In each wrist joint the output's angle has to reach an encoder at the rear, through the hollow motor shaft, and the joint's wires take the same way. Design the piece that does both; 2,400 a year.

From its front end:
- 0 to 12: an aluminium flange with an 8 mm socket turns it with the output.
- 31.9 to 34.9: the lip of an 8 x 12 x 3 seal, which spins with the motor at up to 3950 rpm and keeps grease in.
- 69.6 to 73.1: a ball bearing, 8 mm bore.
- 87.7 to 94.6: the encoder's hub, 8.02 bore, held by one M2.5 set screw.

The drive board begins at 97.4. Between these places the shaft's bore is 10 mm. A wire bundle 3.9 mm thick twists inside by 175° either way, and a small plug must be threaded through first.

The seal sets the material. Its lip runs on the piece at pi x 8 mm x 3950/60 = 1.7 m/s, which would groove a soft tube. I take drawn 420 stainless, saw it, harden it and grind the outside.

It is 94.9 long, which carries the encoder's hub fully and stays 2.5 mm below the board. The wall is 0.75, so the bore is 6.5: enough for the plug, and with room round the 3.9 bundle to twist. Outside, 1 mm remains to the spinning shaft.

The ground surface has two diameters. The first 12 mm are 8.03, a press fit in the flange, so no screw or key is needed there. The rest is 7.99, so that seal, bearing and hub slide on from the rear.

Both ends are chamfered 0.25 inside and out, to spare the wires. For the seal's lip that is too little: the rear end, which enters it first, is still 7.49 across, and an 8 mm seal wants a lead-in that starts at about 6.5. The wall has no room for one, so the tube must be fitted with a smooth plug in its rear end, tapered from 6 to 7.9, which leads it through seal and bearing and is then drawn out at the rear.

The model, in FreeCAD:

```python
"""Small wire tube."""

import FreeCAD as App
import Part
from FreeCAD import Vector

BEARING_PLAY = 0.01  # the tube is this much under 8 behind the flange, so that seal, bearing and hub slide on
PRESS = 0.03

MOUTH_DEPTH = 2
SEAL_WIDTH = 4
BEARING_LIP = 1
BOARD_THICKNESS = 1.6
TUBE_TOP = 22.5
BUSH_LENGTH = BOARD_THICKNESS  # one bush sits in the tube flange, its twin in the board
BARB_ROOM = 2

front_bearing_width = 4
tube = (8, 0.75)  # outside, wall
tube_socket = 12
tube_bore = tube[0] - 2 * tube[1]

nose = 45.5
recess = 4.5
band = 6
ring = 2  # width of the sliding ring
roller_width = 10
roller_well = (6.5, 11.5)  # how far that ring stands forward, and how deep the cup lies in it
cup = (43, 26.5, 6)  # diameter, length, width of the teeth
stator_width = 14
winding = 4
rotor_sleeve = 1
rear_pilot = 3
rear_plate = 4.5

gap = band + ring
output = nose + gap  # to the rim of the next port
flange_face = -output - recess
roller_front = -nose + MOUTH_DEPTH
roller_back = roller_front + roller_width
cup_foot = roller_back - roller_well[1]
gear_back = cup_foot + cup[1]
front_bearing = gear_back + SEAL_WIDTH + BEARING_LIP
hub_end = front_bearing + front_bearing_width
stack_front = hub_end + rotor_sleeve
stack_back = stack_front + stator_width
rear_bearing = stack_back + winding + 1
rear_seat = rear_bearing + rear_pilot
deck = rear_seat + rear_plate  # top of the rear plate
tube_front = flange_face + BUSH_LENGTH + BARB_ROOM


def turned(points):
    """Round piece from the (radius, z) corners of its half section."""
    corners = [Vector(r, 0, z) for r, z in points]
    section = Part.Face(Part.makePolygon(corners + corners[:1]))
    return section.revolve(Vector(0, 0, 0), Vector(0, 0, 1), 360)


# The end that is pressed into the flange, and the ground length for seal, tail bearing and encoder hub.
press_radius = (tube[0] + PRESS) / 2
ground_radius = (tube[0] - BEARING_PLAY) / 2
bore_radius = tube_bore / 2
length = deck + TUBE_TOP - tube_front
edge = 0.25

result = turned([
    (bore_radius + edge, 0),
    (press_radius - edge, 0),
    (press_radius, edge),
    (press_radius, tube_socket),
    (ground_radius, tube_socket),
    (ground_radius, length - edge),
    (ground_radius - edge, length),
    (bore_radius + edge, length),
    (bore_radius, length - edge),
    (bore_radius, edge),
])
Part.show(result)
```
